A rollator's back strap is held by a steel arm on each handle tube. We need the piece that fixes this arm to the tube.

Datum: the tube's axis, at the foot of the plastic handle housing. The tube is aluminium, 25 mm fore and aft by 21 mm across, with 6 mm corners. It must not be drilled. The housing above is 34 x 28 mm; the piece sits right under it and should look like its continuation. Below, the tube is free for 100 mm.

The arm is a 3 mm plate. It lies in a fore-and-aft plane, its outer face 11 mm inboard of the axis, with two 4.3 mm holes 24 mm ahead of the axis, 7 and 19 mm below the datum. Its rear edge runs 15.4 mm ahead of the axis.

A sitter leaning back pulls the arm forward with 225 N, 48 mm above the middle of these holes. Outdoors. 40,000 a year, the same piece on both sides.

With no holes allowed in the tube, the piece grips it all round. Its opening has the tube's flat sides, so it cannot turn. Two ears reach forward, with a 2 mm slit between them that runs into the opening. The two M4 screws that hold the arm also close the slit.

The 225 N, 48 mm up, tries to tip the piece with 11 N m. It is 26 mm high to resist that and to hold both screws, 12 mm apart. The ears are 4 mm thick beside the arm and 6 mm on the other side.

The outline is 36 x 30 mm, slightly larger than the housing above, with at least 4.25 mm of wall at the tube's flats.

The section is constant, so it is extruded in 6061-T6, sawn, drilled, slit by milling and painted. Turned over, it fits the other handle.

The opening is 25.5 x 21.5 mm, 0.5 mm larger each way than the tube. At the tube's own size it would not slide on: some 0.07 mm of paint on each face would make it 0.14 mm too small, and an extruded opening varies by some 0.2 mm besides. The slit takes up the play across the tube. Fore and aft some 0.36 mm stays, which over the 26 mm height lets the arm give by 0.7 mm where the strap pulls.

The model, in CadQuery:

```python
"""Clamp, as it sits on the left handle tube.

The origin is on the tube's axis at the clamp's half height, 13 mm below the datum; -x is ahead, +y inboard.
"""

import cadquery as cq

TUBE_L = 25
TUBE_W = 21
TUBE_R = 6
OPENING_PLAY = 0.5  # for the paint, 0.14 mm in all, and the extrusion's tolerance
HOUSING_L = 34
HOUSING_W = 28
CLAMP_H, CLAMP_REACH, CLAMP_EAR, CLAMP_SCREWS = 26, -30, (-1, 5, 7, 11), ((-24, -7), (-24, -19))


def clamp_body():
    a, *_, d = CLAMP_EAR
    ring = (
        cq.Workplane("XY")
        .box(HOUSING_L + 2, HOUSING_W + 2, CLAMP_H)
        .edges("|Z")
        .fillet(10)
        .translate((1, 0, 0))
    )
    ear = (
        cq.Workplane("XY")
        .box(-CLAMP_REACH, d - a, CLAMP_H, centered=(False, False, True))
        .edges("|Z and <X")
        .fillet(1)
        .translate((CLAMP_REACH, a, 0))
    )
    opening = (
        cq.Workplane("XY")
        .box(TUBE_L + OPENING_PLAY, TUBE_W + OPENING_PLAY, CLAMP_H)
        .edges("|Z")
        .fillet(TUBE_R)
    )
    return ring.union(ear).cut(opening)


slit = (
    cq.Workplane("XY")
    .box(-CLAMP_REACH, CLAMP_EAR[2] - CLAMP_EAR[1], CLAMP_H, centered=(False, False, True))
    .translate((CLAMP_REACH, CLAMP_EAR[1], 0))
)
screws = (
    cq.Workplane("XZ")
    .pushPoints([(x, z + CLAMP_H / 2) for x, z in CLAMP_SCREWS])
    .circle(2.15)
    .extrude(HOUSING_W / 2, both=True)
)

result = clamp_body().cut(slit).cut(screws)
```
